A dummy derelict satellite lies under an exhibition spacecraft, and its two solar wings should look damaged and be recognised from a few metres. Each wing is glued into a slot 1.2 mm high and 44.2 mm wide, about 11 mm deep, in the side of a plastic shell, 86 mm above the plinth; it may stand out up to 180 mm from the slot's bottom and must stay above the spacecraft's feet, which are 22 mm high. It carries only its own weight and the odd touch, its edges are within visitors' reach, and two are needed a year, one for each side.

The slot asks for a flat root just under 1.2 mm, so 1 mm aluminium sheet fits with room for glue. It is laser-cut 44 mm wide, and at about 17 g it hardly loads the joint.

One bend makes the damage. The inner panel is 78 mm long, then the sheet droops by 20° with a 1 mm inside radius, and the outer panel runs on for 66 mm. That spans some 141 mm and drops the tip by 23 mm, to about 63 mm above the plinth, well over the feet.

A pale grey line 1.2 mm wide, painted across the top of each half 33 mm from the bend, suggests separate solar panels and shows up on the navy paint. Slits that stop 3 mm short of both edges would leave only two strips of 3 x 1 mm beside the inner one, too weak for the odd touch: in 5052-H32 sheet, which yields at about 190 MPa, 2 N on the tip, 96 mm further out, would bend them for good, and a finger easily pushes harder. The full sheet bears about 11 N at the tip. The outer corners are rounded 2 mm, and all edges are deburred before painting, because hands can reach them. The same piece serves left and right.

The part in FreeCAD (millimetres):

```python
"""Wing."""

import FreeCAD as App
import Part
from FreeCAD import Vector

X = Vector(1, 0, 0)
Z = Vector(0, 0, 1)
WING_W = 44
WING_T = 1
WING_INNER = 78
WING_OUTER = 66
WING_DROOP = 20


def fold(start, end, out, up, t, angle=90):
    """A bend of inner radius t on the sheet's edge from start to end, which turns from out toward up."""
    a, b = Vector(start), Vector(end)
    profile = Part.Face(Part.makePolygon([a, a + up * t, b + up * t, b, a]))
    return profile.revolve(a + up * (2 * t), out.cross(up), angle)


def make_wing():
    """The gaps between its panels are painted on; slits would leave it too weak for a touch."""
    t, half = WING_T, WING_W / 2
    inner = Part.makeBox(WING_INNER, WING_W, t, Vector(0, -half, 0))
    bend = fold((WING_INNER, -half, t), (WING_INNER, half, t), X, -Z, t, WING_DROOP)

    panel = Part.makeBox(WING_OUTER, WING_W, t, Vector(0, -half, t))
    corners = [
        e for e in panel.Edges
        if abs(e.CenterOfMass.x - WING_OUTER) < 1e-6 and abs(abs(e.CenterOfMass.y) - half) < 1e-6
    ]
    panel = panel.makeFillet(2, corners)
    outer = App.Placement(Vector(WING_INNER, 0, -t), App.Rotation(Vector(0, 1, 0), WING_DROOP))
    panel = panel.transformed(outer.toMatrix())

    return inner.multiFuse([bend, panel]).removeSplitter()


result = make_wing()
Part.show(result)
```
